- Carries half of a 1,500 kg pallet, 7.4 kN, along one side of a shuttle cart, and rises 40 mm with it.
- Datum: x from the cart's centre line, y from its middle, z from the rail ledge, lowered.
- On top: a tread plate with its underside at z = 132, on M4 screws at x = 334.5 and 448.5, y = ±262 and ±510.
- Below: two welded pads, 160 × 210 mm, centred at x = 389, y = ±235, held up at y = ±264.5. They are drilled from above after welding: at x = 460.5, y = ±200.5, ±234.5, ±294.5 and ±328.5; at x = 329.5 and 344.5, y = ±228.5 and ±300.5. An M12 countersunk screw enters each at x = 398, y = ±160.
- Wheels: tops at z = 120, x = 423 to 473, y = ±340 to ±460.
- Room: x = 294 to 487, y = ±535; below z = 115 only y = ±531, between the end walls.
- Axles: across under the beam at y = ±400, tops at z = 77.5.
- 600 a year.

With supports 529 mm apart under a beam of about twice that length, an even load bends it most over the supports: 6.95 N/mm × 264.5² / 2 = 243 N m. A pallet that bears only near its ends, 450 mm from the middle, brings 680 N m.

A flat plate that clears the wheels could be about 10 mm thick, and would bend by some 13 mm under that pallet. So I fold a channel, open downward, from 5 mm S235. It is 182 mm wide with 52 mm skirts. Its section modulus is 7,300 mm³, so the two cases give 33 and 93 MPa. The top sheet clears the tyres by 7 mm, the outer skirt passes the wheels with 2 mm, and the inner skirt ends 2.5 mm above the axles.

The length is 1,058 mm, which leaves 2 mm to each end wall and, above the walls only, 6 mm for a plate welded over each end. Openings of 10 mm let the drills and reamers through to the pads, and 30 mm ones admit the M12 screws. Small holes near a bend would distort, so they are drilled after folding. The eight M4 threads for the tread are cut in the sheet itself.

CAD program (CadQuery, mm):

```python
"""Lifting beam. A channel, open downward; +x is outboard, x = 0 is its middle, 389 from the cart's centre line, and the top face is z = 0."""

import cadquery as cq

WIDTH = 960
DOWEL = (6, 20)  # ISO 2338, tight in the seats, which are the welded pads
BEAM_IN = 298
BEAM_T = 5
BEAM_SKIRT = 52
BEAM_L = 1058
BEAM_W = WIDTH / 2 - BEAM_IN
BEAM_X = BEAM_IN + BEAM_W / 2
BEAM_OPENING = 30
BEAM_RUN_OUT = 10
TREAD_X = 391.5
TREAD_SCREW_X = 57
TREAD_SCREW_Y = (-510, -262, 262, 510)
TRACK_SCREWS = 128
TRACK_DOWELS = 60
YOKE_X = 329.5
YOKE_SCREWS = 72
YOKE_DOWEL_X = 15
GUIDE_X = 398
GUIDE_Y = 160
LIFT_Y = 264.5
CRANK_X = 421
CRANK_L = 28
CRANK_SHOULDER = (21, 1)
CAM_W = 21
CAM_X = CRANK_X + CRANK_L + CRANK_SHOULDER[1]
TRACK_X = CAM_X + CAM_W / 2
SIDES = (-1, 1)

TREAD_SCREWS = [(s * TREAD_SCREW_X, y) for s in SIDES for y in TREAD_SCREW_Y]
TRACK_SCREWS_AT, TRACK_DOWELS_AT, YOKE_SCREWS_AT, YOKE_DOWELS_AT = [
    [(x, LIFT_Y + s * apart / 2) for s in SIDES]
    for x, apart in ((TRACK_X, TRACK_SCREWS), (TRACK_X, TRACK_DOWELS), (YOKE_X, YOKE_SCREWS), (YOKE_X + YOKE_DOWEL_X, YOKE_SCREWS))]
SEAT_HOLES = {8: TRACK_SCREWS_AT + YOKE_SCREWS_AT, DOWEL[0]: TRACK_DOWELS_AT + YOKE_DOWELS_AT}
BEAM_RUN_OUTS = [(x - BEAM_X, s * y) for places in SEAT_HOLES.values() for x, y in places for s in SIDES]

inside = (
    cq.Workplane("XY", origin=(0, 0, -BEAM_SKIRT))
    .box(BEAM_W - 2 * BEAM_T, BEAM_L, BEAM_SKIRT - BEAM_T, centered=(True, True, False))
    .edges("|Y and >Z").fillet(BEAM_T)
)
beam = (
    cq.Workplane("XY", origin=(0, 0, -BEAM_SKIRT))
    .box(BEAM_W, BEAM_L, BEAM_SKIRT, centered=(True, True, False))
    .edges("|Y and >Z").fillet(2 * BEAM_T)
    .cut(inside)
)
beam = (
    beam.faces(">Z").workplane(origin=(0, 0, 0))
    # openings through which the seats are drilled
    .pushPoints([(GUIDE_X - BEAM_X, s * GUIDE_Y) for s in SIDES]).hole(BEAM_OPENING)
    .pushPoints(BEAM_RUN_OUTS).hole(BEAM_RUN_OUT)
    .pushPoints([(TREAD_X - BEAM_X + x, y) for x, y in TREAD_SCREWS]).hole(4)
)

result = beam
```
